A 115 kg laser cutter rolls on four castors, each with an M10 stem that stands 16 mm above its mounting face. The stem enters a steel box tube, 60 mm wide, 40 mm high and 2 mm thick, through a 10.5 mm hole in the middle of its lower wall, 31.5 mm from the tube's open end. Design the piece inside the tube that holds the stem: on an uneven floor one castor carries about 600 N, and a kick of 150 N at floor level, 100 mm below the tube, bends the stem with 15 N m; 1,200 are needed a year.

The tube's 2 mm wall would give an M10 thread little more than one turn, so the stem needs a thicker nut that also spreads its bending. I use a block of S235 flat bar, 54 x 40 x 10 mm, welded inside the tube; mild steel welds readily to it.

- **Thickness:** 10 mm gives 6.7 turns at 1.5 mm pitch, and the 16 mm stem passes right through the 2 mm wall and the pad.
- **Width:** 54 mm slides into the 56 mm inside the tube and brings the load close to the side walls.
- **Length:** 40 mm gives 20 mm each side of the stem. The 15 N m then presses with about 750 N at the pad's edge. The pad ends 11.5 mm inside the tube, where a torch still reaches it.

Sawing to length and one central tapped hole make the whole piece.

The part in CadQuery (millimetres):

```python
"""Castor pad."""

import cadquery as cq

CASTOR_PAD = (54, 40, 10)  # inside the tube

result = (
    cq.Workplane("XY")
    .box(*CASTOR_PAD, centered=(True, True, False))
    .faces(">Z")
    .workplane()
    .hole(10)
)
```
